- Ends the swing of a robot's forearm, both ways. It rides on the forearm and meets a lug on the link arm.
- Datum: elbow axis, and the outer face of the reducer's flange (z = 0).
- The flange reaches radius 222. M16 screws pass through it into the forearm on radius 203, every 10° from 127° to 177°; longer ones may be used.
- The reducer's nose, radius 186, stands up inside.
- The link arm's head turns above z = 46, inside radius 205.
- Two bought buffers, 50 diameter × 36, each with an M12 stud 16 long, must present their faces at 118.5° and 197.5°, on radius 247 and z = 23. They face away from each other.
- A 10 mm gauge pin enters at radius 215, 185°.
- Worst push: the drive's peak of 17.5 kNm, or 71 kN at a buffer.
- 1,500 a year.

The buffers face outward from a common middle, so one curved block between them serves both. It is flame cut from S355 plate and milled, 46 mm high at the ends, where the M12 threads go 20 mm deep behind each buffer.

Inside radius 225 it is milled down to 16 mm. There it lies on the flange under six of the reducer's own screws, and their heads end at z = 32, below the turning head. The inner edge clears the nose by 2 mm.

The push is off-centre to the screws by 111 mm. The end screw then takes at most 32 + 12 = 44 kN. Friction holds only about 16 kN per screw, so at the drive's full peak the stop shifts in its 17.5 mm holes until the shanks bear: 44,000/201 = 219 MPa in shear, which high-strength screws stand. At jogging speed the blow should be far less. The gauge hole goes straight through the thin part.

Round the thread at 118.5° a flat 52 mm across is milled, level with the end face. Without it that buffer couldn't sit flat: the 10 mm fillet in the corner beside it would reach 11 mm under its rim.

The model, in build123d:

```python
"""Elbow stop."""

import math
from collections import namedtuple
from build123d import *

RANGE = {"A1": (-185, 185), "A2": (-130, 20), "A3": (-100, 144), "A4": (-350, 350), "A5": (-120, 120), "A6": (-350, 350)}
MASTERED = {"A1": 30, "A2": -90, "A3": -5, "A4": 0, "A5": 0, "A6": 0}  # where a gauge pin or blade passes from link to link, and the resolvers are zeroed
Thread = namedtuple("Thread", "pitch head_d head_h socket clear")
METRIC = {3: Thread(0.5, 5.5, 3, 2.5, 3.4), 4: Thread(0.7, 7, 4, 3, 4.5), 5: Thread(0.8, 8.5, 5, 4, 5.5), 6: Thread(1, 10, 6, 5, 6.6),
          8: Thread(1.25, 13, 8, 6, 9), 10: Thread(1.5, 16, 10, 8, 11), 12: Thread(1.75, 18, 12, 10, 13.5),
          16: Thread(2, 24, 16, 14, 17.5), 20: Thread(2.5, 30, 20, 17, 22), 24: Thread(3, 36, 24, 19, 26)}
TAP_DRILL = {3: 2.5, 4: 3.3, 5: 4.2, 6: 5, 8: 6.8, 10: 8.5, 12: 10.2, 16: 14, 20: 17.5, 24: 21}
ZERO_PIN_D = 10
ZERO_DEEP = 12
UP = (Align.CENTER, Align.CENTER, Align.MIN)
Holes = namedtuple("Holes", "on points d depth kind seat pitch", defaults=("plain", None, None))


def pitch_of(holes):
    return holes.pitch or METRIC[holes.d].pitch


def tap_drill(holes):
    return holes.d - holes.pitch if holes.pitch else TAP_DRILL[holes.d]


def polar(r, angle):
    return r * math.cos(math.radians(angle)), r * math.sin(math.radians(angle))


def ring(count, r, start=0.0):
    return [polar(r, start + 360 * k / count) for k in range(count)]


def top(z, x=0, y=0):
    return Plane((x, y, z), (1, 0, 0), (0, 0, 1))


def facing(at, way, x_dir=None):
    return Plane(at, x_dir, way) if x_dir else Plane(at, z_dir=way)


def zero_hole(face, at, deep=ZERO_DEEP):
    return Holes(face, [at], ZERO_PIN_D, deep, "ream")


Reducer = namedtuple("Reducer", "hub_r hub_t core_r race_in race_out nose_r flange_r flange_from flange_to body_r length "
                                "case_m case_points carrier_m carrier_points through crank_at gear_r first_bearing dowels case_dowels")
ELBOW_CASE_ANGLES = [*range(127, 178, 10), *range(200, 461, 20)]
STOP_SCREWS = 6
ELBOW_REDUCER = Reducer(182, 30, 160, 150, 174, 186, 222, 50, 78, 186, 158, 16, [polar(203, a) for a in ELBOW_CASE_ANGLES], 16, ring(28, 165, 0), 0, 76, 52, 50,
                        [polar(165, 360 / 56)], [polar(203, 230)])
STOP_SPARE = 0.5  # degrees from the end of a range to its buffer
BUFFER_STUD = 12
BUFFER_FLAT = 52  # across the flat round a buffer's thread; the buffer is 50
HEAD_R = 205
A3_FACE, A3_BUFFER_R, A3_BUFFER_Y, A3_BUFFER_LONG = -228, 247, -203, 36
A3_STOP_HALF = 18  # degrees; the lug under the head
A3_ZERO_R = HEAD_R + 10


def shape(points):
    """A closed outline through (x, y), (x, y, corner radius) or (x, y, -chamfer)."""
    with BuildSketch() as sketch:
        turn = sum(a[0] * b[1] - a[1] * b[0] for a, b in zip(points, [*points[1:], points[0]]))
        Polygon(*(p[:2] for p in (points if turn > 0 else points[::-1])), align=None)
        for x, y, r in (p for p in points if len(p) > 2):
            (fillet if r > 0 else chamfer)(sketch.vertices().sort_by_distance((x, y, 0))[0], abs(r))
    return sketch.sketch


def lay(sketch, on):
    return sketch.moved(on.location)


def spin(profile, on=Plane.XY, mode=Mode.ADD, start=0, arc=360):
    """Revolves a profile of (radius, height) about a face's normal."""
    across = on.x_dir.rotate(Axis((0, 0, 0), on.z_dir), start)
    revolve(lay(shape(profile), Plane(on.origin, across, across.cross(on.z_dir))), Axis(on.origin, on.z_dir), arc, mode=mode)


def prism(sketch, on, high, mode=Mode.ADD):
    extrude(lay(sketch, on), high, on.z_dir, mode=mode)


def rod(on, d, long, points=((0, 0),), mode=Mode.ADD):
    with Locations(on), Locations(*points):
        Cylinder(d / 2, long, align=UP, mode=mode)


def hole(holes):
    """One hole of a set, below z = 0."""
    r, end = holes.d / 2, holes.depth + (holes.kind in ("plain", "tap through"))
    mouth = [(holes.seat[0] / 2, 1), (holes.seat[0] / 2, -holes.seat[1]), (r, -holes.seat[1])] if holes.seat else [(r, 1)]
    under_tap = holes.depth + 2.5 * pitch_of(holes) if holes.kind == "tap" else 0
    floor = [(tap_drill(holes) / 2, -end), (tap_drill(holes) / 2, -under_tap), (0, -under_tap)] if under_tap else [(0, -end)]
    with BuildPart() as part:
        spin([(0, 1), *mouth, (r, -end), *floor])
    return part.part


def spots(on, points, lift=0):
    return [on.location * Pos(x, y, lift) for x, y in points]


def drill(*sets):
    add([at * cutter for holes, cutter in zip(sets, map(hole, sets)) for at in spots(holes.on, holes.points)], mode=Mode.SUBTRACT)


A3_STOP_T, A3_STOP_HIGH, A3_STOP_WALL, A3_STOP_SEAT = 16, 46, 22, A3_FACE + ELBOW_REDUCER.flange_from
A3_BUFFERS = [(270 - A3_STOP_HALF + 90 - RANGE["A3"][1] - STOP_SPARE, 1), (A3_STOP_HALF - RANGE["A3"][0] + STOP_SPARE, -1)]
A3_STOP_ENDS = [facing((*polar(A3_BUFFER_R, a), A3_STOP_SEAT - A3_BUFFER_Y - 2), (*polar(way, a + 90), 0), (0, 0, 1)).offset(-A3_BUFFER_LONG) for a, way in A3_BUFFERS]
A3_STOP_TAPS = [Holes(end, [(0, 0)], BUFFER_STUD, 20, "tap") for end in A3_STOP_ENDS]
A3_STOP_HOLES = Holes(top(A3_STOP_T), ELBOW_REDUCER.case_points[:STOP_SCREWS], METRIC[16].clear, A3_STOP_T)
A3_STOP_ZERO = zero_hole(top(A3_STOP_T), polar(A3_ZERO_R, 180 - MASTERED["A3"]), A3_STOP_T)


def stop_end(k, out, back=0):
    angle, way = A3_BUFFERS[k]
    return tuple(Vector(polar(A3_BUFFER_R + out, angle)) - Vector(polar(way * (A3_BUFFER_LONG + back), angle + 90)))[:2]


def stop_outline():
    middle, inner = sum(a for a, way in A3_BUFFERS) / 2, ELBOW_REDUCER.nose_r + 2
    with BuildSketch() as sketch:
        add(shape([(0, 0), stop_end(0, -70), (*stop_end(0, 25), 4), (*stop_end(0, 25, 40), 30), (*polar(A3_BUFFER_R - 16, middle), 90), (*stop_end(1, 25, 40), 30), (*stop_end(1, 25), 4),
                   (*stop_end(1, -24), 10), (*polar(A3_BUFFER_R - 24, 121), 4), polar(inner - 10, 121)]))
        Circle(inner, mode=Mode.SUBTRACT)
    return sketch.sketch


with BuildPart() as part:
    prism(stop_outline(), Plane.XY, A3_STOP_HIGH)
    rod(top(A3_STOP_T), 2 * (A3_BUFFER_R - A3_STOP_WALL), A3_STOP_HIGH, mode=Mode.SUBTRACT)
    rod(A3_STOP_ENDS[1], BUFFER_FLAT, A3_BUFFER_LONG, mode=Mode.SUBTRACT)  # clears the corner's fillet from under the buffer at 118.5 degrees
    drill(A3_STOP_HOLES, A3_STOP_ZERO, *A3_STOP_TAPS)

result = part.part
```
